Inside a 25 mm air cylinder barrel, this part turns pressure into rod force: 490 N out, 412 N back. Its front face is z = 0, on the rod side; the end stops need its rear face at z = 16.

It must carry:
- a seal, 25 × 18 × 2.4;
- a split wear ring, 24.9 mm outside, 1 mm thick, 7.8 mm wide;
- a split, pliable magnet ring, 22.5 × 14.5, 4 mm wide.

The rod enters from the front with an 8.97 mm pilot, 4.5 mm long, that has its own O-ring. The pilot's end is tapped M5, 10 mm deep, and bevelled 0.3 mm inside and out. An M5 × 16 cap screw with a head 8.5 mm across and 5 mm high comes from behind, tightened to 4 N m. Its head may stand up to 2 mm beyond the rear face. Moving mass should be low. 50,000 a year.

Three rings don't fit side by side in 16 mm with sound lands between them, so the magnet goes under the wear ring. An 8 mm wide groove with a 22.9 mm root carries the wear ring, and a 4.3 mm slot in its middle goes down to 14.5 mm for the magnet. The seal's groove lies ahead of them, with 1.35 mm of land between. The body is 24.6 mm across, so its metal clears the barrel by 0.2 mm a side.

The screw head is sunk 3.5 mm and stands out 1.5 mm. That leaves 8 mm of piston under the head and puts 8 mm of screw in the rod. At 4 N m the clamp is about 4,000 N, or some 120 MPa under the head and 130 MPa on the socket's floor. 6061-T6 bears that and keeps the mass low.

It is turned from bar, with all three grooves and the 9 mm socket cut in one chucking so that they run true to each other. The socket's mouth is bevelled to lead in the O-ring.

The part in FreeCAD (millimetres):

```python
"""Piston."""

import FreeCAD as App
import Part
from FreeCAD import Vector

BORE = 25
STROKE = 25
BODY_LENGTH = 76 + STROKE  # mounting shoulder to rear face
LEAD = 0.3  # lead-in of bores and seats
COVER_LENGTH = 16
SPIGOT_LENGTH = 13
SPIGOT_END = COVER_LENGTH + SPIGOT_LENGTH
BOSS_LENGTH = 2
BUMPER_SEAT = SPIGOT_END - BOSS_LENGTH
BUMPER_THICK = 3
PISTON_Z = BUMPER_SEAT + BUMPER_THICK  # from the mounting shoulder, rod out
PISTON_LENGTH = BODY_LENGTH - 2 * PISTON_Z - STROKE
PISTON_D = BORE - 0.4
PISTON_GROOVE_D, PISTON_GROOVE_Z, PISTON_GROOVE_WIDTH = 18, 2, 2.65
WEAR_D = BORE - 0.1
WEAR_THICK = 1
WEAR_GROOVE_D, WEAR_GROOVE_WIDTH = WEAR_D - 2 * WEAR_THICK, 8
MAGNET_Z = 10  # middle of magnet and wear ring
MAGNET_BORE = 14.5
MAGNET_WIDTH = 4
MAGNET_GROOVE_WIDTH = MAGNET_WIDTH + 0.3
SOCKET_D, SOCKET_DEPTH = 9, 4.5  # takes the rod's pilot
SCREW_HOLE_D, SCREW_SINK_D, SCREW_SINK_DEPTH = 5.5, 10, 3.5


def band(inner_d, outer_d, z, width):
    """A plain ring or groove, from z upward."""
    base = Vector(0, 0, z)
    return Part.makeCylinder(outer_d / 2, width, base).cut(Part.makeCylinder(inner_d / 2, width, base))


def socket():
    """The piston's socket for the rod, with a lead-in for the O-ring."""
    lead_in = Part.makeCone(SOCKET_D / 2 + LEAD, SOCKET_D / 2, 2 * LEAD)
    bore = Part.makeCylinder(SOCKET_D / 2, SOCKET_DEPTH - 2 * LEAD, Vector(0, 0, 2 * LEAD))
    return lead_in.fuse(bore)


piston = Part.makeCylinder(PISTON_D / 2, PISTON_LENGTH)
piston = piston.makeChamfer(LEAD, [e for e in piston.Edges if isinstance(e.Curve, Part.Circle)])
grooves = [
    (PISTON_GROOVE_D, PISTON_GROOVE_Z, PISTON_GROOVE_WIDTH),
    (WEAR_GROOVE_D, MAGNET_Z - WEAR_GROOVE_WIDTH / 2, WEAR_GROOVE_WIDTH),
    (MAGNET_BORE, MAGNET_Z - MAGNET_GROOVE_WIDTH / 2, MAGNET_GROOVE_WIDTH),
]
for root_d, z, width in grooves:
    piston = piston.cut(band(root_d, BORE, z, width))
piston = piston.cut(socket())
piston = piston.cut(Part.makeCylinder(SCREW_HOLE_D / 2, PISTON_LENGTH))
sink_z = PISTON_LENGTH - SCREW_SINK_DEPTH
piston = piston.cut(Part.makeCylinder(SCREW_SINK_D / 2, SCREW_SINK_DEPTH, Vector(0, 0, sink_z)))
piston = piston.removeSplitter()
sink_rim = [
    e
    for e in piston.Edges
    if isinstance(e.Curve, Part.Circle)
    and abs(e.Curve.Radius - SCREW_SINK_D / 2) < 1e-4
    and abs(e.Curve.Center.z - PISTON_LENGTH) < 1e-4
]
piston = piston.makeChamfer(LEAD, sink_rim)

result = piston
Part.show(result)
```
